One piece locks the foot of a shed door. Take the handle's spindle as datum: x toward the door's free edge, y up, z inward from the door's face.

- A slotted crank drives it at x = -15, between z = 17.9 and 21.9, through a 6.8 mm wide guide slot just below. The stroke is 16 mm, centred on y = 0. A cover lies at z = 33.9.
- Two guides with 6.8 mm bores sit at x = +15, z = 7.4, 150 and 934 below the spindle.
- It leaves the door through a 7 mm hole 1,009 below and must enter a 9 mm wide slot, 1,015 below, by at least 8 mm. The slab is 1,028 below.
- A 19 mm key barrel stands at x = 0, y = -80, and the 10 mm spindle at the datum; clear both.
- Drive force 40 N; side load at the tip 100 N.
- Splashed by rain. Make 20,000 yearly.

The crank pushes on one side of the spindle and the guides lie on the other, so the rod has to cross over. Bent from one 6 mm steel rod and zinc-plated, it needs no joint.

Its upper end turns inward to z = 23.5, through the guide slot and the crank. Below that a 45° dogleg carries it from x = -15 to +15 between y = -15 and -45, in the space between spindle and key barrel. All bends have an 8 mm centreline radius.

Withdrawn, the tip is 1,009.5 below the spindle, 0.5 past the door's hole. Extended, it is 1,025.5 below: 10 mm into the slot and 2.5 off the slab. Both ends have a 1 mm chamfer, which helps the tip find its slot.

Stiffness is sufficient. Over the 784 mm between guides the rod buckles at about π² x 206,000 x 63.6 / 784² = 210 N, five times the drive force.

The model, in FreeCAD:

```python
"""Lower shoot bolt."""

from math import radians, sin, tan
import FreeCAD as App
import Part
from FreeCAD import Vector

DOOR_H = 1350
LOCK_Z = 334
THROW, SWING = 15, 28  # the bolts' offset from the spindle; the crank's swing each way
STROKE = 2 * THROW * tan(radians(SWING))
ROD = 6
ROD_Z = 7.4
ROD_R = 8
ROD_PIN = 23.5
DOGLEG = 15
LOWER_PATH = [Vector(-THROW, STROKE / 2, ROD_PIN), Vector(-THROW, STROKE / 2, ROD_Z), Vector(-THROW, -DOGLEG, ROD_Z),
              Vector(THROW, -DOGLEG - 2 * THROW, ROD_Z), Vector(THROW, -DOOR_H / 2 - 0.5 - LOCK_Z, ROD_Z)]
ROD_CHAMFER = 1

edges = []
start = LOWER_PATH[0]
for before, corner, after in zip(LOWER_PATH, LOWER_PATH[1:], LOWER_PATH[2:]):
    a = (before - corner).normalize()
    b = (after - corner).normalize()
    half = a.getAngle(b) / 2
    setback = ROD_R / tan(half)
    bend_start = corner + a * setback
    bend_mid = corner + (a + b).normalize() * (ROD_R / sin(half) - ROD_R)
    bend_end = corner + b * setback
    edges.append(Part.LineSegment(start, bend_start).toShape())
    edges.append(Part.Arc(bend_start, bend_mid, bend_end).toShape())
    start = bend_end
edges.append(Part.LineSegment(start, LOWER_PATH[-1]).toShape())
line = Part.Wire(edges)

profile = Part.Wire([Part.Circle(LOWER_PATH[0], Vector(0, 0, 1), ROD / 2).toShape()])
rod = line.makePipeShell([profile], True, False)
end_edges = [e for f in rod.Faces if isinstance(f.Surface, Part.Plane) for e in f.Edges]

result = rod.makeChamfer(ROD_CHAMFER, end_edges)
Part.show(result)
```
